- Squeezes a rubber sanding drum endwise so that it swells and grips its abrasive sleeve.
- Spindle: 19.05 mm, thread 3/4-16 right hand. With the drum relaxed, 16 mm of thread stands above it, and 12 more lies below for the squeeze.
- Bears on a steel end plate with a 19.2 mm bore, directly on the rubber of the two smallest drums, 38.1 and 25.4 mm across, or on the end of a 3/4 inch sleeve 230 long.
- Force about 500 N.
- Turned with a spanner at every change of sleeve; the spanner will be made to suit.
- Spins at 1,720 rpm in wood dust, handled daily.
- 1,500 a year.

500 N is little for a 3/4 inch thread, so the nut is sized for handling. It is 16 mm high, ten turns of thread, and sits flush with the spindle's end when it first touches the drum. The full thread is therefore engaged before any squeezing starts.

I choose 25 mm across flats. That leaves 3 mm of wall over the thread, and covers nearly the whole end of the 25.4 mm drum, so that its rubber is pressed evenly. A smaller hexagon would dig into it.

Hexagon bar in free-cutting steel already has the flats. It only needs sawing, boring, tapping on the lathe and a chamfer at both ends, so the nut can go on either way up. Zinc plating keeps rust off a part that is handled every day.

CAD program (FreeCAD, mm):

```python
"""Top nut."""

from math import cos, pi, sin

import FreeCAD as App
import Part
from FreeCAD import Vector

ARBOR_D = 19.05
TOP_NUT_AF = 25
TOP_NUT_H = 16


def hexagon(flats, z, height):
    radius = flats / 2 / cos(pi / 6)
    points = [Vector(radius * cos(k * pi / 3), radius * sin(k * pi / 3), z) for k in range(6)]
    return Part.Face(Part.makePolygon(points + points[:1])).extrude(Vector(0, 0, height))


def chamfered_hexagon(flats, height):
    """The first feature of a nut or a bolt's head."""
    edge = 0.06 * flats
    small, large = 0.97 * flats / 2, 1.17 * flats / 2
    bottom = Part.makeCone(small, large, edge)
    middle = Part.makeCylinder(large, height - 2 * edge, Vector(0, 0, edge))
    top = Part.makeCone(large, small, edge, Vector(0, 0, height - edge))
    envelope = bottom.multiFuse([middle, top]).removeSplitter()
    return hexagon(flats, 0, height).common(envelope)


nut = chamfered_hexagon(TOP_NUT_AF, TOP_NUT_H)
nut = nut.cut(Part.makeCylinder(ARBOR_D / 2, TOP_NUT_H))

result = nut.removeSplitter()
Part.show(result)
```
